This is the rotating shell of an outer-rotor fan motor, at up to 8,000 rpm. It holds the magnet, closes the magnetic path and carries the impeller. Heights run from its open end.
- Magnet ring: 46.62 mm outside, 18 mm high from the open end, with a 0.5 mm chamfer on its inner end; pressed in and bonded. Four poles, about 80 µWb each.
- Coils inside reach 18.6 mm and must stay clear.
- Brass bush on the axis: 8 mm spigot, 11 mm shoulder inside, staked over outside.
- Impeller: grips the outside between crush ribs 48.91 mm apart; its seat is 49.1 mm across. Five 2 mm studs at radius 18.6 mm come through the front at 21.5 mm and are headed inside.
- Cooling air arrives at the front between radii 10 and 17 mm and must get in.
- Dusty air, dry, 0 to 60 °C.
- 100,000 a year.

The shell has to conduct flux, so it is steel: DC01, deep drawn, pierced after drawing so that the holes stay round, then zinc plated.

Half a pole's flux passes round the wall: 40 µWb through 1.21 x 18 mm is 1.8 T, just under what mild steel carries. Hence the 1.21 mm sheet.

The outside is 49 mm, 0.09 mm tight across the impeller's ribs. The inside is 46.58 mm, 0.04 mm tight on the magnet. The inner bend radius of 2.8 mm is over twice the thickness, which suits drawing, and the magnet's chamfered edge stops against it. At 21.5 mm high, the floor clears the coils by 1.7 mm.

Five 8 mm vents at 13 mm radius lie under the air passage, midway between the five 2.15 mm stud holes. That leaves about 6 mm of steel between vent and stud hole. The centre hole is 8 mm for the bush.

The model, in FreeCAD:

```python
"""Rotor cup."""

import math

import FreeCAD as App
import Part
from FreeCAD import Vector

STUDS = 5
STUD_R = 18.6
CUP_D, CUP_T, CUP_BEND, CUP_Z0, CUP_Z1 = 49, 1.21, 2.8, 9, 30.5
VENT_D, VENT_R, STUD_HOLE = 8, 13, 2.15
SPIGOT_D = 8


def rounded_cylinder(radius, height, bend):
    body = Part.makeCylinder(radius, height)
    top = [e for e in body.Edges if all(v.Z > height - 0.001 for v in e.Vertexes)]
    return body.makeFillet(bend, top)


def polar_holes(diameter, radius, start, count, height):
    holes = []
    for i in range(count):
        a = math.radians(start + i * 360 / count)
        pos = Vector(radius * math.cos(a), radius * math.sin(a), -1)
        holes.append(Part.makeCylinder(diameter / 2, height + 2, pos))
    return holes


height = CUP_Z1 - CUP_Z0
cup = rounded_cylinder(CUP_D / 2, height, CUP_BEND + CUP_T)
cup = cup.cut(rounded_cylinder(CUP_D / 2 - CUP_T, height - CUP_T, CUP_BEND))

holes = [Part.makeCylinder(SPIGOT_D / 2, height + 2, Vector(0, 0, -1))]
holes += polar_holes(STUD_HOLE, STUD_R, 0, STUDS, height)
holes += polar_holes(VENT_D, VENT_R, 180 / STUDS, STUDS, height)
cup = cup.cut(holes)

result = cup
Part.show(result)
```
